- Connects a gearmotor's shaft to a plastic track sprocket and fixes the sprocket's position along the axle.
- Datum: outer face of the frame's leg, measured outward.
- Shaft: 5 mm, ending at 12 mm. A flat, 4.5 mm from the opposite side, runs from 1 mm to the end, which has a 0.8 mm chamfer.
- Sprocket: a socket for a 12 mm hexagon, open at 11.7 mm and closed at 21.3 mm. Beyond it are two plastic floors with 6.7 mm holes, the last ending at 25.3 mm.
- An M4 screw with washer, tightened to 1.5 N m from outside, retains the sprocket. The plastic must not carry its clamp.
- Torque: 0.4 N m at stall, both ways.
- It must not rub on the leg.
- 6,000 a year, for dry indoor use.

Because the sprocket wants a 12 mm hexagon, I start from 12 mm hexagon bar in 6061-T6. The driving faces then need no milling, and the rest is turned and drilled on the axis, apart from one cross hole.

The piece is 24 mm long. Its bore is 10.7 mm deep and reamed to 5 mm, except for the last 0.5 mm, which stays at the drilled 4.8 mm and clears the shaft's chamfer. It stops on the shaft's end, which leaves 1.3 mm to the leg and sets the sprocket's place without measuring. An M3 set screw, 4 mm from the inner end, bears on the flat; the wall there gives it 3.4 mm of thread.

The inner 10 mm is turned round to 11.8 mm, and the next 10 mm keeps the hexagon, chamfered to find its socket. Last comes a 6.5 mm pilot, 4 mm long, which passes both plastic floors. The M4 screw clamps with about 1.5 / (0.2 x 0.004) = 1.9 kN, and its washer puts that on the pilot's end instead of on the plastic.

The part in FreeCAD (millimetres):

```python
"""Coupling, from its inner end at Z = 0, which lies 1.3 mm outside the leg's outer face; Z points outward."""

import FreeCAD as App
import Part
from FreeCAD import Vector
from math import cos, radians, sin, sqrt, tan

M3 = 3
M4, M4_PITCH = 4, 0.7
LEAD_IN, DRILL_POINT = 0.3, 118
FIT = 0.1
FRAME_W = 86
SHEET = 2
LEG_OUT = FRAME_W / 2
LEG_IN = LEG_OUT - SHEET
SHAFT_D = 5
SHAFT_L = 14
HUB_GAP, COUPLING_D = 1.3, 11.8
HEX_END, HEX_AF, HEX_L, HEX_CHAMFER = 20, 12, 10, 1.2  # the 12 mm wheel hexagon of model cars
PILOT_D, FLOOR_T = 6.5, 2  # a pilot passes the floors of both sprocket halves and takes the hub screw's clamp
DRILLED_D, REAM_SHORT, SET_SCREW_Z, HUB_THREAD, HUB_DRILLED = 4.8, 0.5, 4, 8.5, 10
COUPLING_L = HEX_END + 2 * FLOOR_T
COUPLING_X = LEG_OUT + HUB_GAP
BORE_L = LEG_IN + SHAFT_L - COUPLING_X  # the shaft's end stops on the floor of the bore
POINT_SLOPE = 1 / tan(radians(DRILL_POINT / 2))


def half_section(*corners):
    """A section for revolving, from (radius, z) corners."""
    points = [Vector(r, 0, z) for r, z in corners]
    return Part.Face(Part.makePolygon(points + points[:1]))


r, bore, drilled, corner = COUPLING_D / 2, SHAFT_D / 2, DRILLED_D / 2, HEX_AF / sqrt(3) + FIT
pilot, core, step = PILOT_D / 2, (M4 - M4_PITCH) / 2, HEX_END - HEX_L
thread_end, hole_end = COUPLING_L - HUB_THREAD, COUPLING_L - HUB_DRILLED

hex_r = HEX_AF / sqrt(3)
hex_points = [Vector(hex_r * cos(radians(a)), hex_r * sin(radians(a)), 0) for a in range(0, 360, 60)]
hexagon = Part.Face(Part.makePolygon(hex_points + hex_points[:1])).extrude(Vector(0, 0, COUPLING_L))

turned = half_section(
    (bore + LEAD_IN, 0), (r - LEAD_IN, 0), (r, LEAD_IN), (r, step), (corner, step), (corner, HEX_END - HEX_CHAMFER),
    (corner - HEX_CHAMFER, HEX_END), (pilot, HEX_END), (pilot, COUPLING_L - LEAD_IN), (pilot - LEAD_IN, COUPLING_L),
    (M4 / 2, COUPLING_L), (M4 / 2, thread_end), (core, thread_end), (core, hole_end), (0, hole_end - core * POINT_SLOPE),
    (0, BORE_L), (drilled, BORE_L), (drilled, BORE_L - REAM_SHORT), (bore, BORE_L - REAM_SHORT), (bore, LEAD_IN),
).revolve(Vector(0, 0, 0), Vector(0, 0, 1), 360)

set_screw = Part.makeCylinder(M3 / 2, COUPLING_D, Vector(0, 0, SET_SCREW_Z), Vector(0, 1, 0))
coupling = hexagon.common(turned).cut(set_screw).removeSplitter()

result = coupling
Part.show(result)
```
